- Protects six wires where they leave a cast aluminium boss, and keeps poured sealant from running down among them.
- The wires are 1 mm thick and stand in a straight row at 1.5 mm pitch. They are fed in from the outside, after this part is fitted.
- The boss has a slot for it: 2.3 mm wide at the mouth, with round ends whose centres are 7.5 mm apart. It is 4.9 mm deep and narrows by 1.2° a side.
- On the boss's outer face, a wall stands 1.42 mm from the row's middle. A sealant bead 3.7 mm high will cover the part.
- It must stay put while the wires are threaded, and not scrape their insulation.
- 200,000 a year.

The wires need a soft edge, and the slot is cast, so its size varies a little. A moulded TPE liner yields to both.

- The body is 2.4 mm wide at the mouth, 0.1 mm more than the slot, and has the same 1.2° taper. It wedges in and needs no glue.
- A head 2.8 mm wide and 0.6 mm thick stops it at the face. Half its width is 1.4 mm, which just clears the wall.
- Six separate holes would leave webs under 0.5 mm between thin core pins. One slot for the whole row needs a single stout blade in the mould.
- That slot is 1.32 mm wide at the head and tapers to about 1.1 mm at the tip once pressed in. The wires enter easily.
- The slot alone doesn't keep a thin sealant out. Between the wires, five gaps 0.5 mm wide stay open, and the wires fill only 4.7 of the 9.2 mm² at the tip. The sealant's designer is therefore asked for a non-sag paste, which a free-standing bead 3.7 mm high needs anyway, with a yield stress of at least 100 Pa. The bead's own weight presses with 40 Pa. At the head, each gap has an area of 1.2 mm² and 6.1 mm of wall round it, so the paste holds 100 × 6.1 / 1.2 = 510 Pa per millimetre of depth. Where the paste wets the walls, its surface tension of about 0.03 N/m pulls it in as well, with 30 × 6.1 / 1.2 = 150 Pa. It sinks in by (40 + 150) / 510 = about 0.4 mm and stops, if it is laid on the head and not injected into the slot.
- Small chamfers lead in the wires at the head and the body at its tip.

The model, in CadQuery:

```python
"""Cable outlet. Liner for the six wires, which are fed in from its head; z = 0 is the head's underside, which stops on the boss's outer face."""

import cadquery as cq

BASE_Z = 21.3  # the boss's outer face, where its slot begins
FLANGE_Z0 = 16.4  # the slot's inner end, on the same scale
WIRE_PITCH = 1.5
WIRE_COLOURS = ["grey", "white", "orange", "yellow", "green", "blue"]  # brake, 0 V, supply, speed pulses, direction, PWM
ROW_L = (len(WIRE_COLOURS) - 1) * WIRE_PITCH
OUTLET_BORE = 1.32  # at the head; 1.1 at the tip once it is pressed in. Only a non-sag sealant bridges the gaps between the wires
OUTLET_W = 2.3  # mouth of the boss's slot
OUTLET_PRESS = 0.1
OUTLET_DRAFT = (1.2, 0.6)  # outside, inside
OUTLET_LEAD_IN = 0.2
OUTLET_HEAD = (2.8, 0.6)  # width, height

head = (
    cq.Workplane("XY")
    .slot2D(ROW_L + OUTLET_HEAD[0], OUTLET_HEAD[0], 90)
    .extrude(OUTLET_HEAD[1])
)
liner = (
    cq.Workplane("XY")
    .slot2D(ROW_L + OUTLET_W + OUTLET_PRESS, OUTLET_W + OUTLET_PRESS, 90)
    .extrude(FLANGE_Z0 - BASE_Z, taper=OUTLET_DRAFT[0])
    .faces("<Z")
    .edges()
    .chamfer(OUTLET_LEAD_IN)
)
bore = (
    cq.Workplane("XY", origin=(0, 0, OUTLET_HEAD[1]))
    .slot2D(ROW_L + OUTLET_BORE, OUTLET_BORE, 90)
    .extrude(FLANGE_Z0 - BASE_Z - OUTLET_HEAD[1], taper=OUTLET_DRAFT[1])
)
outlet = head.union(liner).cut(bore)
bore_mouth = outlet.faces(">Z").val().innerWires()
outlet = outlet.newObject(bore_mouth).edges().chamfer(OUTLET_LEAD_IN)

result = outlet
```
